An aluminium knob is screwed down by hand on an aluminium lid. The bush lies between them so that the knob turns easily while the lid stays still.

Take the knob's bearing face as the datum:
- the face is flat from Ø26 to Ø40, and a Ø26 spigot runs down from it;
- the lid's flat top lies 1.5 mm below the face, is 2 mm thick and has a Ø29 hole;
- a shim ring under the lid must press on the lid and not on the bush.

The knob pulls with about 370 N, at worst 600 N, and turns 4 times per closing. No grease may be needed here. The bush goes through the autoclave at 121 °C and must not seize on the spigot or in the hole afterwards. Need: 400 a year.

Dry sliding with low friction at 121 °C points to PTFE. The bush is turned from tube, bearing face outwards, and parted off at the sleeve's end.

A flange 1.5 mm thick fills the gap between knob and lid. At Ø38 it stays inside the knob's flat face, and on the lid it bears over a ring from Ø29 to Ø38. There 600 N on 473 mm² gives 1.3 MPa, which is low enough for PTFE.

A sleeve keeps the spigot off the edge of the lid's hole. It is Ø28.6 outside and Ø26.4 inside, so it has 0.2 mm of play all round on both faces. Between room temperature and 121 °C the sleeve grows by about 0.3 mm more than the lid's hole, which the 0.4 mm on the diameter takes up. The sleeve ends 0.2 mm short of the lid's underside, so the shim ring meets only the lid.

The model, in OpenSCAD:

```openscad
// Knob bush.

$fn = 96;

LID_THREAD = 26;
LID_WALL = 2;
LID_HOLE_R = 14.5;
BUSH_FLANGE_R = 19;
BUSH_FLANGE_T = 1.5;
BUSH_PLAY = 0.2;

BUSH_BORE_R = LID_THREAD / 2 + BUSH_PLAY;
BUSH_R = LID_HOLE_R - BUSH_PLAY;
BUSH_L = BUSH_FLANGE_T + LID_WALL - BUSH_PLAY;
BUSH_FILLET = 0.4;

// Rounded top edge of the bore, then straight down; a point is [r, z]
BUSH_BORE = concat(
    [for (a = [90 : 7.5 : 180])
        [BUSH_BORE_R + BUSH_FILLET * (1 + cos(a)), BUSH_FILLET * (sin(a) - 1)]],
    [[BUSH_BORE_R, -BUSH_L]]
);

module bush() {
    rotate_extrude()
        polygon(concat(BUSH_BORE, [
            [BUSH_R, -BUSH_L],
            [BUSH_R, -BUSH_FLANGE_T],
            [BUSH_FLANGE_R, -BUSH_FLANGE_T],
            [BUSH_FLANGE_R, 0]
        ]));
}

bush();
```
